- Presses 1.75 mm filament against a driven wheel, and lets a thumb release it. 3,000 a year.
- Datum: the wheel's axis. x is the feed direction, y points from wheel to filament, z = 0 is the filament's plane.
- Wheel: 11 mm across. Filament centre line: y = 6.4.
- Pressing roller: ball bearing 4 x 13 x 5 at x = 0, on a 4 x 12 mm pin.
- Pivot: a fixed post, 6.6 mm across, at (15.5, 15.5).
- Spring: 5.4 mm across, 14 mm free, 3.8 N/mm. It pushes toward −y at x = −25 from a screw head at y = 33. The M3 screw runs on through it to y = 13.
- Stops on the housing: y = 18 for x = −32 to −20, and y = 14.1 for x = 22 to 27.
- Space between base and cover: z = ±6.5.
- Housing under the lever: up to y = 9.5 for x = −20 to 22, with a recess 15 mm across around the bearing.
- Wanted: about 45 N on the filament, and a nip that opens past 2 mm.

The spring acts 40.5 mm from the pivot and the bearing 15.5 mm, a ratio of 2.6. On its stop the lever leaves a 1 mm nip. Filament lifts it about 0.6 mm, so the spring is pressed 3 + 0.6 x 2.6 = 4.6 mm. The filament then feels 3.8 x 4.6 x 2.6 = 45 N.

A thumb tab reaches out to x = 54. It comes down on the second stop after 4.5°, which opens the nip to 2.2 mm for about 26 N of thumb force.

The lever is PETG, printed on its back, so that it bends along the layers and not across them. Supports carry the tail and the tab. It is 12.4 mm wide, with a 7 mm gap for the bearing, and small cones touch only the inner ring. The pin's hole is reamed to 3.97 mm for a press fit. A slot in the tail lets it swing past the spring's screw.

The model, in CadQuery:

```python
"""Extruder lever."""

import cadquery as cq

SIDES = (-1, 1)
MOTOR_PITCH = 31
BEARING_BORE = 4
BEARING_D = 13
BEARING_WIDE = 5
PIN_PRESS = BEARING_BORE - 0.03
FORK_WIDE = 12.4
FORK_GAP = 7
OUTLET_X = 27
FEED_Y = 6.4
WHEEL_D = 11
PINCH_Y = WHEEL_D / 2 + 1 + BEARING_D / 2  # the filament lifts the lever well off its stop
PIVOT, PIVOT_D = (MOTOR_PITCH / 2, MOTOR_PITCH / 2), 6.6
TAIL_X, TAIL_END, TAIL_LOW, TAIL_HIGH, LEVER_TOP = -25, -31, 18, 22, 32
TAB_END = 54
TAB_LOW = 15
TAB_TOP = 25
TAB_WIDE = 10


def bearing_pads(body, y):
    """Two cones that locate a bearing's inner ring between cheeks, and the hole for its pin."""
    for s in SIDES:
        pad = cq.Solid.makeCone(
            8 / 2, 6.2 / 2, (FORK_GAP - BEARING_WIDE) / 2,
            pnt=cq.Vector(0, y, s * FORK_GAP / 2), dir=cq.Vector(0, 0, -s),
        )
        body = body.union(cq.Workplane(obj=pad))
    pin = cq.Workplane("XY", origin=(0, y, 0)).circle(PIN_PRESS / 2).extrude(FORK_WIDE / 2, both=True)
    return body.cut(pin)


half, low = FORK_WIDE / 2, FEED_Y + 3.9
outline = [
    (21, low + 3), (18.5, low), (5, low), (3, PINCH_Y - 4.8), (-3, PINCH_Y - 4.8), (-5, low),
    (-10, low + 1), (-18, TAIL_LOW), (TAIL_END, TAIL_LOW), (TAIL_END, TAIL_HIGH),
    (-20, TAIL_HIGH), (-11, LEVER_TOP), (17, LEVER_TOP), (21, LEVER_TOP - 4),
]
tab = [
    (21, TAB_LOW), (OUTLET_X + 1, TAB_LOW), (TAB_END, TAB_TOP - 4), (TAB_END, TAB_TOP + 1),
    (TAB_END - 2, TAB_TOP + 1), (TAB_END - 4, TAB_TOP), (24, TAB_TOP), (21, LEVER_TOP - 4),
]

lever = cq.Workplane("XY").polyline(outline).close().extrude(half, both=True)
lever = lever.union(cq.Workplane("XY").polyline(tab).close().extrude(TAB_WIDE / 2, both=True))

# room for the bearing, open below
room = BEARING_D / 2 + 1
fork = (
    cq.Workplane("XY")
    .moveTo(-room, 0)
    .lineTo(room, 0)
    .lineTo(room, PINCH_Y)
    .threePointArc((0, PINCH_Y + room), (-room, PINCH_Y))
    .close()
    .extrude(FORK_GAP / 2, both=True)
)
lever = bearing_pads(lever.cut(fork), PINCH_Y)

pivot = cq.Workplane("XY").center(*PIVOT).circle((PIVOT_D + 0.3) / 2).extrude(half, both=True)
lever = lever.cut(pivot)

# the tail swings past the spring's screw
slot = (
    cq.Workplane("XZ", origin=(TAIL_X - 0.4, TAIL_LOW, 0))
    .slot2D(4.4, 3.6)
    .extrude(-(TAIL_HIGH - TAIL_LOW))
)
lever = lever.cut(slot)

result = lever
```
